The tool flange of a welding robot is drawn onto its shaft by one central M8 screw. Under that screw goes this washer.

It lies on the floor of the flange's standard recess, 25 mm in diameter and 11 mm deep; heights count from that floor. The floor is pierced by a hexagon hole, 14 mm across flats and 16.2 across corners. The hexagonal shaft end in it stops 0.5 mm below the floor. Whatever tool is fitted brings a spigot into the recess, down to 7 mm above the floor, and must not touch washer or screw.

The washer passes on the screw's full pull, which presses the flange against a bearing's inner ring. Spatter and dust when the tool is off. 1,000 a year.

The washer has to bridge the hexagon, 16.2 mm over its corners, and bear on the floor outside it. At 22 mm diameter it has 2.6 mm of seat beyond the corners, inside its 0.3 mm chamfer, and 1.5 mm of room to the recess wall for getting it out again.

As the shaft stops 0.5 mm low, the screw's pull goes through the washer into the flange and not into the shaft's end.

A cap head would stand in the spigot's way. I use a countersunk M8, whose head is just under 5 mm deep, and make the washer 5 mm thick so that the head lies flush. That leaves 2 mm under the spigot. The hole is 8.6 mm, opening to 18 mm at the top.

It is turned from free-cutting bar and blackened.

The part in FreeCAD (millimetres):

```python
"""Flange washer."""

import FreeCAD as App
import Part
from FreeCAD import Vector

FLANGE_WASHER_T = 5
FLANGE_WASHER = [(4.3, 0), (10.7, 0), (11, 0.3), (11, FLANGE_WASHER_T - 0.3), (10.7, FLANGE_WASHER_T), (9.04, FLANGE_WASHER_T), (4.3, 0.26)]

points = [Vector(r, 0, z) for r, z in FLANGE_WASHER]
section = Part.Face(Part.makePolygon(points + points[:1]))
result = section.revolve(Vector(0, 0, 0), Vector(0, 0, 1), 360)
Part.show(result)
```
